Two ring magnets of a servo motor need a carrier that joins them to the shaft and closes their magnetic circuit. Positions run rearward from the motor's mounting face.
- Magnets: bore 16.1, outside 20.4, each 18 mm long, together from 13 to 49; ten poles; brittle, and they hardly expand with heat. Their edges have 0.3 mm chamfers.
- Shaft: collar 11.4 mm across ending at 12; ground seat 10.02 from 13 to 25; then 9.98 up to 48. The carrier goes on from the rear.
- The stator's bore is 21 mm.
- Torque 0.95 N m at peak, up to 6000 rpm, magnets at 100 °C.
- 100,000 needed each year.

The circuit calls for plain magnetic steel, and a round part with a bore calls for a lathe, so free-cutting 11SMnPb30 bar is the natural choice. Bore and magnet seat are cut in one chucking and run true to each other.

The bore is 10.00 mm, which gives 0.02 mm of press on the shaft's seat. Outside, 15.9 mm leaves 0.1 mm all round for an elastic adhesive. Between 20 and 100 °C the core grows by about 0.015 mm, so the layer takes that up and the magnets are not stretched. At peak torque the bond sees only 120 N over 1800 mm², or 0.07 MPa.

The wall is 2.95 mm. Half a pole is 3.2 mm wide at the magnets' surface, so the steel carries hardly more flux density than the gap. A lip 1 mm long and 17.5 mm across stops the first ring, and the total length is 37 mm. Small chamfers ease the pressing and the rings' entry.

The model, in OpenSCAD:

```openscad
// Rotor core. Its z runs rearward from the lip's front face, which lies 12 mm behind the motor's mounting face.

$fn = 96;

LEAD_IN = 0.3;
MAGNET_ID = 16.1;
MAGNET_L = 18;
MAGNET_BOND = 0.1;  // elastic silicone adhesive, cured at 130 C, so that the warm core never stretches the rings
CORE_OD = MAGNET_ID - 2 * MAGNET_BOND;
CORE_BORE = 10;
CORE_LIP_D = 17.5;
CORE_LIP = 1;
CORE_L = 2 * MAGNET_L + CORE_LIP;

module core() {
    rotate_extrude()
        polygon([
            [CORE_BORE / 2 + LEAD_IN, 0],
            [CORE_LIP_D / 2, 0],
            [CORE_LIP_D / 2, CORE_LIP],
            [CORE_OD / 2, CORE_LIP],
            [CORE_OD / 2, CORE_L - LEAD_IN],
            [CORE_OD / 2 - LEAD_IN, CORE_L],
            [CORE_BORE / 2 + LEAD_IN, CORE_L],
            [CORE_BORE / 2, CORE_L - LEAD_IN],
            [CORE_BORE / 2, LEAD_IN]
        ]);
}

core();
```
